We need the top of an outrunner's rotor, joining the magnet ring to the shaft. Heights are from the motor's mounting face.

The steel ring is 27.6 mm outside, 25.4 mm in the bore, and its top is at z = 20.5. Inside it sit 14 evenly spaced magnets, 19 degrees each, between radii 11.27 and 12.67, with tops at z = 19. They have to be spaced and stopped without a jig. The fixed stator is 22 mm in diameter up to z = 19, and its windings reach z = 20.7. The shaft's seat is 5.03 mm in diameter and is pressed in from above until its 8 mm collar stops at z = 28.

Torque peaks at 0.25 N m; thrust stays in the shaft. The windings need cooling air. 2,000 a year.

The press fit picks the alloy. A 5.00 mm bore in a 9 mm boss takes the 5.03 mm shaft, and by the thick-cylinder formula that puts about 330 MPa of hoop stress at the bore. 6061 would yield; 7075-T6 holds.

The cap is turned, then milled. Its 25.37 mm spigot bonds into the ring. The spigot's lower 1.5 mm is cut into 14 teeth with 19.5 degree gaps, so each magnet slides between two teeth and stops at z = 19.

Five spokes, 3.2 mm wide and 2 mm thick, leave the top open for air. Peak torque puts about 4 N sideways on each, under 10 MPa. The ceiling at z = 23.5 clears the windings by 2.8 mm, and the spigot's inside clears the stator by 0.7 mm. A full band 1 mm high under the openings keeps the rim round.

The model, in FreeCAD:

```python
"""Bell cap. Its spigot ends in a comb: each magnet slides in between two teeth, and stops on the floor between them."""

import math
import FreeCAD as App
import Part
from FreeCAD import Vector

BELL_D = 27.6
STATOR_H = 12
STATOR_Z = 7
RING_Z, RING_H = 5.5, 15
RING_BORE = 25.4  # the ring's wall carries the flux from magnet to magnet
MAGNETS = 14
MAGNET_ARC = 19
GLUE = 0.03
SPIGOT_Z, BELL_ROOM, BELL_CEILING = STATOR_Z + STATOR_H, 23.4, 23.5
COMB_H, COMB_PLAY = 1.5, 0.25  # the cap's teeth between the magnets, and the degrees left at each flank
COMB_Z = SPIGOT_Z - COMB_H
BELL_BAND, SPOKE_TOP, CROWN_TOP, CROWN_D, CROWN_CHAMFER = 21.5, 25.5, 26.5, 21, 1.2
SPOKES, SPOKE_W, VENT_ROUND = 5, 3.2, 3
BOSS_D, BOSS_TOP = 9, 28
SHAFT_SEAT_D = 5


def polar(r, angle, across=0):
    a = math.radians(angle)
    return Vector(r * math.cos(a) - across * math.sin(a), r * math.sin(a) + across * math.cos(a), 0)


def section(points):
    """A half section (radius, height) to revolve about z."""
    corners = [Vector(x, 0, z) for x, z in points]
    return Part.Face(Part.makePolygon(corners + corners[:1]))


def around(shape, count):
    """Copies of a shape, evenly spaced about z."""
    return [shape.rotated(Vector(0, 0, 0), Vector(0, 0, 1), i * 360 / count) for i in range(count)]


r, spigot, top = BELL_D / 2, (RING_BORE - GLUE) / 2, RING_Z + RING_H
half = 180 / SPOKES

# the vent's inner corner is rounded, tangent to the spokes on both sides
round_x = (SPOKE_W / 2 + VENT_ROUND) / math.sin(math.radians(half)) - VENT_ROUND
tangent = (SPOKE_W / 2 + VENT_ROUND) / math.tan(math.radians(half))
start, end = polar(tangent, -half, SPOKE_W / 2), polar(tangent, half, -SPOKE_W / 2)
corner = Part.Arc(start, Vector(round_x, 0, 0), end).toShape()
sides = Part.makePolygon([end, polar(BELL_D, half, -SPOKE_W / 2), polar(BELL_D, -half, SPOKE_W / 2), start])
vent = Part.Face(Part.Wire([corner] + sides.Edges)).extrude(Vector(0, 0, BOSS_TOP))
vent.translate(Vector(0, 0, BELL_BAND))

cap = section([(BELL_ROOM / 2, COMB_Z), (spigot - 0.3, COMB_Z), (spigot, COMB_Z + 0.3), (spigot, top), (r, top), (r, CROWN_TOP - CROWN_CHAMFER), (r - CROWN_CHAMFER, CROWN_TOP),
               (CROWN_D / 2, CROWN_TOP), (CROWN_D / 2, SPOKE_TOP), (BOSS_D / 2, SPOKE_TOP), (BOSS_D / 2, BOSS_TOP), (SHAFT_SEAT_D / 2 + 0.3, BOSS_TOP), (SHAFT_SEAT_D / 2, BOSS_TOP - 0.3),
               (SHAFT_SEAT_D / 2, BELL_CEILING), (BELL_ROOM / 2, BELL_CEILING)]).revolve(Vector(0, 0, 0), Vector(0, 0, 1), 360)
cap = cap.cut(around(vent, SPOKES))

gap = [polar(reach, a) for reach, a in ((BOSS_D, -COMB_PLAY), (BELL_D, -COMB_PLAY), (BELL_D, MAGNET_ARC + COMB_PLAY), (BOSS_D, MAGNET_ARC + COMB_PLAY))]
slot = Part.Face(Part.makePolygon(gap + gap[:1])).extrude(Vector(0, 0, COMB_H))
slot.translate(Vector(0, 0, COMB_Z))
cap = cap.cut(around(slot, MAGNETS))

result = cap.removeSplitter()
Part.show(result)
```
